- Joins motor and ball screw on one axis, z 25, and takes the screw's thrust. Sizes in mm: x from the motor's mounting face, y from the centre, z from the bed.
- Motor: 30 pilot, 2.5 long; four M4 on a 46 circle.
- Bearing pair, 28 outside, x −62.5 to −46.5, fitted from the front. A clamp plate seats at x −64, drawn by four M3 from behind at y ±10, 16 above and below the axis.
- Lock nut behind the pair, 22 over corners.
- Coupling: 25 diameter, x −37 to −3; clamp screws at (−31.5, 8.5) and (−8.5, −8.5), tightened from above.
- Base: seat z 16, out to y ±37.6; channel between, floor z 4, 36 wide and 42 from x −38 on; M3 at x −31.5, −22, −12.5, y ±27; 4 mm pins (−22, ±33.5).
- Carriage fork, 34 wide inside as far as x −39 and 42 wide from there to its end at x −36, straddles the front; guide blocks reach x −36.5 beyond y ±17, up to z 26.
- Covers rest at z 46: M2.5 at x −36, −13.5, y ±15.2.
- 505 N thrust; 5.9 kN crash from the front.
- 400 a year.

Bearings and motor must share an axis, so one block holds both: a 28 H7 seat at the front and a 30 H7 seat for the pilot. It is milled from 6061-T6 and anodised.

The bearing seat is 17.5 mm deep and ends at a land with a 23.5 mm bore. That land supports only the outer ring and lets the lock nut through. Behind it a 28 mm cavity gives the coupling 1.5 mm all round. A window in the top, 32 × 24 mm, brings the key to both clamp screws.

The carriage's fork limits the front to 32 mm wide, which leaves 2 mm of wall beside the bearings. Further back the body is 40 mm wide, with reliefs 2 mm deep where the guide blocks come in.

Feet 28 mm long and 7 mm thick spread out to y ±37 for six M3 screws. The pins locate the block. Its top at z 46 carries both covers.

CAD program (FreeCAD, mm):

```python
"""Bearing block. The solid has x 0 on its motor face and z 0 on the bed, 4.5 below its underside.

The constants count x from the module's front face, which puts the motor face at 285.
"""

import math

import FreeCAD as App
import Part
from FreeCAD import Vector

AXIS_Z = 25  # screw and motor
LEAD_IN = 0.5  # chamfer of seats, bores and spigots
PITCH = {2: 0.4, 2.5: 0.45, 3: 0.5, 4: 0.7, 5: 0.8}  # ISO coarse
M3_CLEAR = 3.4
M3_SINK = 6
DRILL_POINT = 140
SEAT_Z = 16  # the base's seat, under the feet
POCKET_R = 5.5
ROOF_Z = 46
COVER_SCREW_Y = 15.2
MAIN_COVER_X = 249
MOTOR_COVER_X = 271.5
COVER_THREAD = 7
RAIL_Y = 27
GUIDE_H = 10
LEG_Z = SEAT_Z + GUIDE_H
THREAD_END = 222.5
FIXED = (12, 28, 8)  # 7001: bore, outside, width
SPACER_X = THREAD_END + 2 * FIXED[2]
GLAND_X = 221  # the clamp plate seats flat on the block here
RING_CLEAR_D = 23.5  # shoulders touch the outer rings only
GLAND_SCREWS = [(a * 10, b * 16) for a in (-1, 1) for b in (-1, 1)]
NOSE_X = GLAND_X
BODY_X, MOTOR_X = 247, 285
NOSE_HALF, BODY_HALF, BLOCK_Z0 = 16, 20, 4.5
FOOT_X, FOOT_END, FOOT_Y, FOOT_TOP = 249, 277, 37, 23
FOOT_SCREWS = [(x, side * RAIL_Y) for side in (-1, 1) for x in (253.5, (FOOT_X + FOOT_END) / 2, 272.5)]
FOOT_SINK = 3.2
RUN_OUT_R = 8  # of the reliefs that the guide blocks enter in a crash
DOWELS = [((FOOT_X + FOOT_END) / 2, side * 33.5) for side in (-1, 1)]
DOWEL_D = 4
DOWEL_SLIP = 0.03
CAVITY_D, CAVITY_X = 28, 241.5
GLAND_SCREW_X = 241
WINDOW_X, WINDOW_L, WINDOW_W, WINDOW_Z = 265, 32, 24, 31  # for the coupling's key
PILOT_D = 30
PILOT_SEAT = 3
MOTOR_PCD, MOTOR_THREAD = 46, 8.2
MOTOR_SCREWS = [(a * MOTOR_PCD / 2 * math.cos(math.pi / 4), b * MOTOR_PCD / 2 * math.sin(math.pi / 4)) for a in (-1, 1) for b in (-1, 1)]


def facing(origin, normal):
    """A place whose z points out of a face."""
    return App.Placement(Vector(*origin), App.Rotation(Vector(0, 0, 1), Vector(*normal))).toMatrix()


def core_d(d):
    """Tap drill."""
    return round(d - PITCH[d], 2)


def core_depth(d, thread):
    """Full-diameter depth of the tap drill."""
    return thread + 2 * PITCH[d]


def point_length(d):
    return d / 2 / math.tan(math.radians(DRILL_POINT / 2))


def tapped_hole(d, thread):
    """The room of a blind tapped hole, from z = 0 down."""
    r, deep = core_d(d) / 2, core_depth(d, thread)
    major = Part.makeCylinder(d / 2, thread, Vector(0, 0, -thread))
    core = Part.makeCylinder(r, deep - thread, Vector(0, 0, -deep))
    point = Part.makeCone(r, 0, point_length(2 * r), Vector(0, 0, -deep), Vector(0, 0, -1))
    return major.fuse([core, point])


def seat(d, depth, lead=LEAD_IN):
    """The room of a flat-bottomed bore with its lead-in, from z = 0 down."""
    bore = Part.makeCylinder(d / 2, depth - lead, Vector(0, 0, -depth))
    return bore.fuse(Part.makeCone(d / 2, d / 2 + lead, lead, Vector(0, 0, -lead)))


def screw_hole(sink, depth):
    """The room of a counterbored M3 screw, from z = 0 down."""
    head = Part.makeCylinder(M3_SINK / 2, sink, Vector(0, 0, -sink))
    return head.fuse(Part.makeCylinder(M3_CLEAR / 2, depth - sink, Vector(0, 0, -depth)))


def relief(side):
    """The room of a guide block's relief, open at the bottom."""
    x, y = BODY_X - MOTOR_X, side * (NOSE_HALF + RUN_OUT_R)
    low, high = y - RUN_OUT_R, y + RUN_OUT_R
    sides = Part.makePolygon([Vector(x, high, LEG_Z), Vector(x, high, 0), Vector(x, low, 0), Vector(x, low, LEG_Z)])
    top = Part.Arc(Vector(x, low, LEG_Z), Vector(x, y, LEG_Z + RUN_OUT_R), Vector(x, high, LEG_Z)).toShape()
    return Part.Face(Part.Wire(sides.Edges + [top])).extrude(Vector(FOOT_X - BODY_X, 0, 0))


body = Part.makeBox(MOTOR_X - BODY_X, 2 * BODY_HALF, ROOF_Z - BLOCK_Z0, Vector(BODY_X - MOTOR_X, -BODY_HALF, BLOCK_Z0))
nose = Part.makeBox(BODY_X - NOSE_X, 2 * NOSE_HALF, ROOF_Z - BLOCK_Z0, Vector(NOSE_X - MOTOR_X, -NOSE_HALF, BLOCK_Z0))
foot = Part.makeBox(FOOT_END - FOOT_X, 2 * FOOT_Y, FOOT_TOP - SEAT_Z, Vector(FOOT_X - MOTOR_X, -FOOT_Y, SEAT_Z))
block = body.fuse([nose, foot]).removeSplitter()

cuts = [relief(side) for side in (-1, 1)]

# 28 H7 for two bearings 7001
cuts.append(seat(FIXED[1], SPACER_X - NOSE_X).transformed(facing((NOSE_X - MOTOR_X, 0, AXIS_Z), (-1, 0, 0))))
# 30 H7 for the motor's pilot
cuts.append(seat(PILOT_D, PILOT_SEAT, 0.3).transformed(facing((0, 0, AXIS_Z), (1, 0, 0))))
cuts.append(Part.makeCylinder(CAVITY_D / 2, MOTOR_X - CAVITY_X, Vector(0, 0, AXIS_Z), Vector(-1, 0, 0)))
cuts.append(Part.makeCylinder(RING_CLEAR_D / 2, MOTOR_X - NOSE_X, Vector(0, 0, AXIS_Z), Vector(-1, 0, 0)))

for y, z in GLAND_SCREWS:
    cuts.append(screw_hole(MOTOR_X - GLAND_SCREW_X, MOTOR_X - NOSE_X).transformed(facing((0, y, AXIS_Z + z), (1, 0, 0))))
for y, z in MOTOR_SCREWS:
    cuts.append(tapped_hole(4, MOTOR_THREAD).transformed(facing((0, y, AXIS_Z + z), (1, 0, 0))))

window = Part.makeBox(WINDOW_L, WINDOW_W, ROOF_Z, Vector(WINDOW_X - MOTOR_X - WINDOW_L / 2, -WINDOW_W / 2, WINDOW_Z))
cuts.append(window.makeFillet(POCKET_R, [e for e in window.Edges if e.BoundBox.ZLength > 1]))

for x, y in FOOT_SCREWS:
    cuts.append(screw_hole(FOOT_SINK, FOOT_TOP - SEAT_Z).translated(Vector(x - MOTOR_X, y, FOOT_TOP)))
for x, y in DOWELS:
    cuts.append(seat(DOWEL_D + DOWEL_SLIP, FOOT_TOP - SEAT_Z, 0.3).transformed(facing((x - MOTOR_X, y, SEAT_Z), (0, 0, -1))))
for x in (MAIN_COVER_X, MOTOR_COVER_X):
    for side in (-1, 1):
        cuts.append(tapped_hole(2.5, COVER_THREAD).translated(Vector(x - MOTOR_X, side * COVER_SCREW_Y, ROOF_Z)))

for room in cuts:
    block = block.cut(room)

result = block.removeSplitter()
Part.show(result)
```
